The owner of a small drone switches it on through its top cover, while the switch itself sits on a board well below. Design the piece between finger and switch.
- Datum: underside of the cover, z = 0, up positive. The cover is 1.0 mm thick.
- Opening in the cover: 11.3 x 8.5 mm, corner radius about 4 mm.
- Switch plunger: 3.5 mm across, top at z = -5.8, centred under the opening. It needs 1.6 N and moves 0.25 mm.
- The piece goes in from below before the cover is fitted, and must not fall out upward.
- Tolerances between cover and board must never hold the switch pressed.
- It must be easy to find by touch, yet not catch in a bag.
- 60,000 a year.

With a travel of only 0.25 mm, the danger is a button that the cover itself presses down. The retaining flange therefore lies 0.5 mm below the cover, and the button simply rests on the plunger.

It is one ABS moulding, parted at the flange.

- The face is 10.8 x 8 mm, with 0.25 mm of play all round. It stands 0.3 mm above the cover, with a 0.4 mm rounded edge: enough to feel, little to catch.
- The flange measures 13 x 10.2 mm, so it overlaps the opening by 0.85 mm a side and stays captive even when the button sits off centre.
- The stem ends at z = -5.8. It tapers from 2.6 to 2.4 mm, inside the plunger's 3.5 mm top, so small misalignments do not matter.
- The face is hollowed from below to walls of 0.9 to 1.1 mm, which leaves only the stem to cause a sink mark on the visible side.

The model, in FreeCAD:

```python
"""Power button. z = 0 is the underside of the cover; the stem stands on the switch."""

import math
import FreeCAD as App
import Part
from FreeCAD import Vector

WALL = 0.9
NOSE_Y = -66
COVER = [
    (NOSE_Y, 28.4, 64, 19.4, 68.8), (-56, 31, 64, 21.4, 70.1), (-46, 32.2, 63.5, 22.6, 70.8), (-36, 32.6, 63, 23.1, 71), (-26, 31.8, 63, 22.7, 71),
    (-16, 29.6, 62.5, 21.7, 71), (-6, 27, 62.5, 20.6, 71), (4, 24.8, 62, 19.7, 71), (14, 23.4, 62, 19.1, 71), (24, 23.1, 61.5, 18.7, 71),
    (34, 23.7, 60.5, 18.5, 70.5), (44, 25.9, 58.5, 17.8, 69.6), (54, 27.6, 57, 14.8, 68.7), (63, 26.8, 56.5, 10.2, 68), (72, 23, 56, 6, 67.2),
]
COVER_WALL = 1
BUTTON = (10.8, 8)
BUTTON_FLOAT = 0.5  # under the cover, so that no tolerance presses the switch
FLIGHT_BOARD, FLIGHT_BOARD_AT = (38, 54, 1.0), (0, 26, 56.2)
SWITCH_H = 7


def outline(width, length, radius, z, grow=0.0):
    """A rounded rectangle at height z, grown by the same amount all round."""
    x, y = width / 2 - radius, length / 2 - radius
    radius += grow
    arcs = []
    for a, b, start in ((-1, -1, 180), (1, -1, 270), (1, 1, 0), (-1, 1, 90)):
        angles = [math.radians(start + turn) for turn in (0, 45, 90)]
        arcs.append(Part.Arc(*[Vector(a * x + radius * math.cos(t), b * y + radius * math.sin(t), z) for t in angles]))
    edges = []
    for arc, following in zip(arcs, arcs[1:] + arcs[:1]):
        edges += [arc.toShape(), Part.LineSegment(arc.EndPoint, following.StartPoint).toShape()]
    return Part.Wire(edges)


def block(corners, root, tip, grow=0.0, draft=0.0):
    """An outline extruded from root to tip, narrowing by its draft."""
    ends = (root, grow), (tip, grow - abs(tip - root) * math.tan(math.radians(draft)))
    return Part.makeLoft([outline(*corners, z, g) for z, g in ends], True, True)


def boss(at, diameter, root, tip, draft):
    """A round post from root to tip, narrowing by its draft."""
    height, radius = abs(tip - root), diameter / 2
    direction = Vector(0, 0, math.copysign(1, tip - root))
    return Part.makeCone(radius, radius - height * math.tan(math.radians(draft)), height, Vector(at[0], at[1], root), direction)


COVER_TOP = max(row[4] for row in COVER)
FLIGHT_BOARD_TOP = FLIGHT_BOARD_AT[2] + FLIGHT_BOARD[2]

face = (*BUTTON, BUTTON[1] / 2 - 0.2)
button = block(face, -BUTTON_FLOAT - 0.1, COVER_WALL + 0.3, draft=2)
button = button.makeFillet(0.4, [e for e in button.Edges if e.CenterOfMass.z > COVER_WALL + 0.29])
button = button.fuse(block(face, -BUTTON_FLOAT, -BUTTON_FLOAT - WALL, 1.1)).removeSplitter()
button = button.cut(block(face, -BUTTON_FLOAT - WALL, 0.2, -WALL, 2))
button = button.fuse(boss((0, 0), 2.6, 0.4, FLIGHT_BOARD_TOP + SWITCH_H - COVER_TOP + COVER_WALL, 1)).removeSplitter()

result = button
Part.show(result)
```
